Design the tread of the small rollers round an omnidirectional robot wheel.

- The wheel runs on a circle of 203 mm. It has 18 rollers, 20° apart, with their axes 91 mm from the axle and at 45° to it.
- The tread is carried by a nylon sleeve: 9 mm in diameter over the middle 45 mm, with a flange 13 mm across and 1.5 mm thick at each end.
- The tabs that hold the roller stand 24.5 mm either side of its middle. The tread must not rub on them.
- Load: up to 260 N on the one roller that touches the floor, at 1.06 m/s forwards or 0.5 m/s sideways.
- The wheel must roll without steps from one roller to the next.
- Painted or tiled indoor floors, dusty, 0 to 40 °C.
- 8,640 a year.

Smooth rolling decides the outline. Seen along the axle, the tread has to lie on the 203 mm circle along its whole length, so it is a barrel: 21 mm across in the middle and 18 mm at the ends.

At 47 mm long it covers 20.7° of the wheel, a little more than the 20° pitch, so two rollers share the floor at each change. It also leaves 1 mm to each tab.

TPU grips a smooth floor and wears well. At 8,640 a year a small mould pays, and the tread is moulded straight over the sleeve. It closes round both flanges, which keep it from creeping along under side thrust. The rubber is 6 mm thick in the middle and 2.5 mm over the flanges.

The barrel is widest in the middle, so the mould parts through the axis and needs no slides.

CAD program (FreeCAD, mm):

```python
"""Roller. Its barrel follows the wheel's circle."""

import FreeCAD as App
import Part
from FreeCAD import Vector
from math import hypot, radians, sin

WHEEL_D = 203
ROLLER_AT = 91  # from the axle to a roller's axis
ROLLER_L = 47
ROLLER_ANGLE = 45
SLEEVE_D, SLEEVE_BORE, SLEEVE_L = 9, 6, 48  # a nylon plain bearing, with room to swell between the tabs
SLEEVE_FLANGE, SLEEVE_FLANGE_T = 13, 1.5  # takes the roller's thrust to the tab, and keeps the tread from creeping


def make_roller_sleeve():
    bottom = Vector(0, 0, -SLEEVE_L / 2)
    sleeve = Part.makeCylinder(SLEEVE_D / 2, SLEEVE_L, bottom)
    flanges = [
        Part.makeCylinder(SLEEVE_FLANGE / 2, SLEEVE_FLANGE_T, Vector(0, 0, z))
        for z in (-SLEEVE_L / 2, SLEEVE_L / 2 - SLEEVE_FLANGE_T)
    ]
    sleeve = sleeve.multiFuse(flanges).removeSplitter()
    return sleeve.cut(Part.makeCylinder(SLEEVE_BORE / 2, SLEEVE_L, bottom))


end = WHEEL_D / 2 - hypot(ROLLER_AT, ROLLER_L / 2 * sin(radians(ROLLER_ANGLE)))
top_outer = Vector(end, 0, ROLLER_L / 2)
top_inner = Vector(SLEEVE_D / 2, 0, ROLLER_L / 2)
bottom_inner = Vector(SLEEVE_D / 2, 0, -ROLLER_L / 2)
bottom_outer = Vector(end, 0, -ROLLER_L / 2)
profile = Part.Wire([
    Part.LineSegment(top_outer, top_inner).toShape(),
    Part.LineSegment(top_inner, bottom_inner).toShape(),
    Part.LineSegment(bottom_inner, bottom_outer).toShape(),
    Part.Arc(bottom_outer, Vector(WHEEL_D / 2 - ROLLER_AT, 0, 0), top_outer).toShape(),
])
roller = Part.Face(profile).revolve(Vector(0, 0, 0), Vector(0, 0, 1), 360)
roller = roller.cut(make_roller_sleeve())

result = roller
Part.show(result)
```
